A lamp travels on a curved rail of I section that hangs by its middle. Design the upright member between the rail's flanges. Radii and angles are from the centre of the curve and the rail's middle.

- Lower flange 56 x 3 mm, its upper face at radius 853 mm. Upper flange 28 x 3 mm, underside at 902 mm, in two halves that leave the middle 4.4 degrees free. Both are of weldable aluminium.
- The rail spans ±28 degrees.
- Two blocks grip it from both sides, 60 mm wide, between radius 908 and 928 mm, with M5 screws 20 mm apart at 918 mm.
- Limit switches at ±26.2 degrees, radius 876 mm, have M3 screws 22.2 mm apart radially and 10.3 mm across. They need about 1 mm of setting.
- With the rail on its side, the lamp twists it with 1.9 N m over 360 mm. It may turn 0.5 degrees.
- 30 a year.

Twist sets the thickness. With a 6 mm web the open section has a torsion constant of (49 x 6³ + 56 x 3³ + 28 x 3³) / 3 = 4280 mm⁴, and the lamp turns it by 0.35 degrees. With a 3 mm web it would be 1200 mm⁴ and 1.3 degrees, too much.

The web is laser-cut in one piece from 5052, which welds to the flanges. Its curved band is 49 mm high. In the middle a 60 mm wide tab rises through the gap in the upper flange to radius 927 mm, with two 5.5 mm holes for the blocks' screws.

The switch holes are also 5.5 mm, so an M3 screw can shift 1.25 mm any way. Four M2 threads in the outer edge, at 13.5 and 23 degrees on either side, hold the upper flange in place while it is welded.

The model, in FreeCAD:

```python
"""Rail web."""

from math import asin, cos, degrees, radians, sin

import FreeCAD as App
import Part
from FreeCAD import Vector

DATE_RANGE = 23.5
CLEAR = {2: 2.4, 3: 3.4, 4: 4.5, 5: 5.5, 6: 6.6, 8: 9}  # clearance holes
RING_TIE_IN = 928
RAIL_IN, RAIL_OUT, RAIL_ANGLE, RAIL_T, WEB_T = 850, 905, 28, 3, 6  # the web takes the twist from the lamp and from a hand on it
CROWN_SCREWS = (13.5, 23)
CHEEK, CHEEK_BOLTS = (20, 60, 20), 20
CHEEK_Z = RING_TIE_IN - CHEEK[2] / 2
RAIL_SWITCH_R = 876
SWITCH_HOLES = ((-11.1, 5.15), (11.1, -5.15))
SWITCH_HINGE = (-11.5, 8.2)
SWITCH_LEVER = (25, 3.6)
SWITCH_ROLLER = 4.8
SWITCH_TILT = 6.89
SWITCH_SETTING = 5.5
DATE_PRESS = 4.5
MOUNT_W = 52
SIDES = (-1, 1)
REAR = Vector(0, 1, 0)
UP = Vector(0, 0, 1)


def polar(radius, angle):
    return Vector(radius * cos(radians(angle)), radius * sin(radians(angle)), 0)


def sector(inner, outer, first, last):
    """Part of an annulus, between two angles measured from +Y toward +X."""
    angles = (90 - last, 90 - (first + last) / 2, 90 - first)
    a, b = [[polar(r, angle) for angle in angles] for r in (inner, outer)]
    return Part.Face(Part.Wire([
        Part.Arc(*a).toShape(),
        Part.makeLine(a[2], b[2]),
        Part.Arc(b[2], b[1], b[0]).toShape(),
        Part.makeLine(b[0], a[0]),
    ]))


def switch_roller(pressed):
    """The middle of a limit switch's roller, with the lever pressed by that angle."""
    turn = App.Rotation(UP, SWITCH_TILT - pressed)
    return Vector(*SWITCH_HINGE, 0) + turn.multVec(Vector(*SWITCH_LEVER, 0))


def switch_holes(places):
    return [place.multVec(Vector(*hole, 0)) for place in places for hole in SWITCH_HOLES]


DATE_ROLLER = switch_roller(DATE_PRESS)
DATE_TRIP = DATE_RANGE + degrees(asin(((MOUNT_W + SWITCH_ROLLER) / 2 + DATE_ROLLER.y) / (RAIL_SWITCH_R + DATE_ROLLER.x)))
RAIL_SWITCHES = [
    App.Placement(Vector(0, 0, 0), App.Rotation(UP, -s * DATE_TRIP))
    * App.Placement(Vector(0, RAIL_SWITCH_R, 0), App.Rotation(REAR, Vector(-s, 0, 0), Vector(0, 0, s), "ZXY"))
    for s in SIDES
]

web = sector(RAIL_IN + RAIL_T, RAIL_OUT - RAIL_T, -RAIL_ANGLE, RAIL_ANGLE).extrude(UP * WEB_T)
web.translate(Vector(0, 0, -WEB_T / 2))
# the tab that it hangs by
tab = Part.makeBox(CHEEK[1], 2 * CHEEK[2], WEB_T, Vector(-CHEEK[1] / 2, RING_TIE_IN - 1 - 2 * CHEEK[2], -WEB_T / 2))
web = web.fuse(tab).removeSplitter()

holes = []
for s in SIDES:
    holes.append(Part.makeCylinder(CLEAR[5] / 2, 2 * WEB_T, Vector(s * CHEEK_BOLTS / 2, CHEEK_Z, -WEB_T)))
for p in switch_holes(RAIL_SWITCHES):
    holes.append(Part.makeCylinder(SWITCH_SETTING / 2, 2 * WEB_T, p - UP * WEB_T))
for s in SIDES:
    for a in CROWN_SCREWS:
        holes.append(Part.makeCylinder(2 / 2, 2 * 6, polar(RAIL_OUT - RAIL_T - 6, 90 - s * a), polar(1, 90 - s * a)))  # M2
web = web.cut(holes)

result = web
Part.show(result)
```
